- Job: hold the trailing wheel of a robotic mower and swivel freely with it under the chassis.
- Datum: the swivel axis, with heights from the ground.
- Wheel: 60 mm across and 46 mm wide over its bushes. Its axle, a 6 mm steel pin 55 mm long, lies 20 mm behind the swivel axis at height 30.
- Swivel: a 10 mm steel stem with a knurled foot, chamfered 0.6 mm at its end, fixed in this part from height 69 upward. A bush in the chassis rests on this part at height 88. Round it a chassis skirt, 20.6 mm inside and 25 mm outside, hangs down to height 80.
- Room: neighbours leave a circle of 56 mm radius round the swivel axis up to height 79. Above that the battery hatch comes within 33 mm of the axis, and from height 86 the carrying handle's plate comes within 20 mm.
- Load: 100 N upward at the wheel, knocks included.
- Surroundings: mud, wet clippings and sun. Grass mustn't pack between wheel and part.
- Volume: 20,000 a year.

Both sides of the wheel are held, so that knocks don't twist the axle. PA6-GF30 gives the stiffness and doesn't rust. It is moulded in one piece, with two side pins in the mould for the axle holes.

The arms stand 47 mm apart, about 0.5 mm clear of the bushes on each side, and are 3.7 mm thick at the axle. Their 5.92 mm holes grip the 6 mm pin. A hood 3.5 mm thick curves down behind the wheel against spray; its crown leaves 6 mm above the tyre for grass to pass.

The load acts 20 mm from the stem, a moment of 2,000 N mm. The stem's boss is 18.5 mm across at its foot and fits inside the skirt. Its narrow bore is 7.5 mm deep and grips the stem over the 6.9 mm above the chamfer, where the moment adds up to 6 × 2,000 / (10 × 6.9²) = 25 MPa; the wider bore above guides the stem in. Three ribs spread the moment into the crown.

The hood's corners are rounded about the swivel axis at 53 mm, which keeps 3 mm from the neighbours at any angle.

The model, in CadQuery:

```python
"""Caster fork."""

import math
import cadquery as cq

FLOOR_Z = 89
TRAIL = 20
CASTER_R = 30
CASTER_W = 44
HOOD_T, HOOD_SWEEP = 3.5, 49
FORK_SWING = 53  # the hood's corners are rounded about the stem, to swivel clear of the neighbours


def tan(angle):
    return math.tan(math.radians(angle))


def polar(radius, angle, x=0, y=0):
    return x + radius * math.cos(math.radians(angle)), y + radius * math.sin(math.radians(angle))


def rounded(plane, corners):
    """An anticlockwise convex polygon of (x, y, radius), drawn on a workplane."""
    points = [cq.Vector(x, y) for x, y, _ in corners]
    for i, (p, corner) in enumerate(zip(points, corners)):
        u = (p - points[i - 1]).normalized()
        v = (points[(i + 1) % len(points)] - p).normalized()
        turn, radius = u.getAngle(v), corner[2]
        leg = radius * math.tan(turn / 2)
        start, end = p - u * leg, p + v * leg
        middle = p + (v - u).normalized() * (radius * (1 / math.cos(turn / 2) - 1))
        plane = plane.lineTo(start.x, start.y) if i else plane.moveTo(start.x, start.y)
        plane = plane.threePointArc((middle.x, middle.y), (end.x, end.y))
    return plane.close()


def peg(d, z0, z1, draft):
    """A round boss or hole, d across at z0; it narrows toward z1 by the draft."""
    high = abs(z1 - z0)
    return cq.Workplane(obj=cq.Solid.makeCone(d / 2, d / 2 - high * tan(draft), high, cq.Vector(0, 0, z0), cq.Vector(0, 0, z1 - z0)))


def rib(start, end, angle, z0, z1, root=1.8, draft=0.5):
    """A rib outward from the stem between two radii, root thick at z0."""
    lean = (z1 - z0) * tan(draft)
    return (
        cq.Workplane("XY", origin=((start + end) / 2, 0, z0))
        .rect(end - start, root)
        .workplane(offset=z1 - z0)
        .rect(end - start - 2 * lean, root - 2 * lean)
        .loft(ruled=True)
        .rotate((0, 0, 0), (0, 0, 1), angle)
    )


FORK_CROWN, FORK_GAP = 66, CASTER_W / 2 + 1.5


def hood(depth):
    """All that lies under the top of the fork, which curves down behind the wheel, less depth."""
    radius = FORK_CROWN + HOOD_T - CASTER_R - depth
    knee = polar(radius, 90 + HOOD_SWEEP, -TRAIL, CASTER_R)
    tail = polar(80, 180 + HOOD_SWEEP, *knee)
    return (
        cq.Workplane("XZ", origin=(0, 80, 0))
        .moveTo(tail[0], -20)
        .lineTo(80, -20)
        .lineTo(80, CASTER_R + radius)
        .lineTo(-TRAIL, CASTER_R + radius)
        .threePointArc(polar(radius, 90 + HOOD_SWEEP / 2, -TRAIL, CASTER_R), knee)
        .lineTo(*tail)
        .close()
        .extrude(160)
    )


crown_top, top, wide = FORK_CROWN + HOOD_T, FLOOR_Z - 1, FORK_GAP + 4

room = (
    cq.Workplane("YZ", origin=(-60, 0, 0))
    .polyline([(-FORK_GAP - 0.1, 19), (FORK_GAP + 0.1, 19), (FORK_GAP - 0.4, FORK_CROWN + 1), (0.4 - FORK_GAP, FORK_CROWN + 1)])
    .close()
    .extrude(120)
    .intersect(hood(HOOD_T))
)

section = (
    cq.Workplane("YZ", origin=(-60, 0, 0))
    .polyline([
        (-wide + 0.4, 20),
        (wide - 0.4, 20),
        (wide, FORK_CROWN),
        (wide - 2.3, crown_top + 0.5),
        (2.3 - wide, crown_top + 0.5),
        (-wide, FORK_CROWN),
    ])
    .close()
    .extrude(120)
)

fork = (
    rounded(
        cq.Workplane("XZ", origin=(0, 32, 0)),
        [
            (-TRAIL - 8, CASTER_R - 8, 7),
            (-TRAIL + 6, CASTER_R - 8, 7),
            (14, FORK_CROWN - 5, 10),
            (14.08, FORK_CROWN, 0.4),
            (14, crown_top + 1, 0.5),
            (-TRAIL - 30, crown_top + 1, 0.5),
            (-TRAIL - 29.5, CASTER_R + 19, 2),
        ],
    )
    .extrude(64)
    .intersect(section)
    .intersect(hood(0))
    .intersect(peg(2 * FORK_SWING, crown_top + 1, 19, draft=1))
    .cut(room)
    .union(peg(18.5, crown_top - 1, top, draft=1))
)
for a, end in ((90, 23), (-90, 23), (180, 24)):
    fork = fork.union(rib(7, end, a, crown_top - 1, top - 9, 2.6, 1))

stem_hole = cq.Workplane("XY", origin=(0, 0, FORK_CROWN + 3)).circle(9.9 / 2).extrude(top - FORK_CROWN - 3)
axle_hole = cq.Workplane("XZ", origin=(-TRAIL, 40, CASTER_R)).circle(5.92 / 2).extrude(80)
fork = fork.cut(peg(10.3, top, FORK_CROWN + 10.5, draft=0.6)).cut(stem_hole).cut(axle_hole)

result = fork
```
